We need 500 a year of a small link between a hand lever and the sliding catch of a tool changer. It pushes the catch in and pulls it out.

Positions are along the catch's line of travel, from the changer's centre, with the lever shut. The catch's pin is at 37.1 mm, on the line. The lever's pin is at 49.0 mm and 1.9 mm to the side; it circles the lever's pivot at 5.5 mm radius. Both pins are 3 mm and stand in slots 3.3 mm wide. The catch's slot ends 3.0 mm behind its pin.

Normal force is up to 0.5 kN. If the catch jams in mid-stroke while someone leans on the lever, expect 2.2 kN, push or pull. The joints are greased.

The two pins stand hypot(11.9, 1.9) = 12 mm apart, so that is the length between holes. The slots suggest 3 mm plate, with 0.15 mm free on each side. A flat outline like this is laser cut, with no milling.

The eyes are 5.2 mm across, which keeps them 0.4 mm off the end of the catch's slot. That leaves 2.1 × 3 = 6.3 mm² of metal beside a hole, and a jammed catch pulls it with 2,200 / 6.3 = 349 MPa. Mild steel would stretch, so I use 42CrMo4. The waist between the eyes is 3.6 mm wide and less stressed. Near dead centre the lever's force is multiplied, so a jam there could still overload the link.

The holes are drilled to 3.1 mm after cutting, both in one jig, because their distance sets how far in the catch stands when the lever is shut.

CAD program (CadQuery, mm):

```python
"""Link. The origin is the centre of the catch pin's hole, halfway through the plate; X points to the lever pin's hole."""

import cadquery as cq

LINK_L = 12
LINK_T = 3
LINK_EYE_D = 5.2
LINK_WAIST = 3.6
LINK_HOLE = 3.1

eyes = (
    cq.Workplane("XY")
    .pushPoints([(0, 0), (LINK_L, 0)])
    .circle(LINK_EYE_D / 2)
    .extrude(LINK_T / 2, both=True)
)

link = (
    cq.Workplane("XY")
    .box(LINK_L, LINK_WAIST, LINK_T, centered=(False, True, True))
    .union(eyes)
    .edges("|Z")
    .filter(lambda e: abs(e.Center().y) > 1)
    .fillet(2)
    .faces(">Z")
    .workplane(origin=(0, 0, 0))
    .pushPoints([(0, 0), (LINK_L, 0)])
    .hole(LINK_HOLE)
)

result = link
```
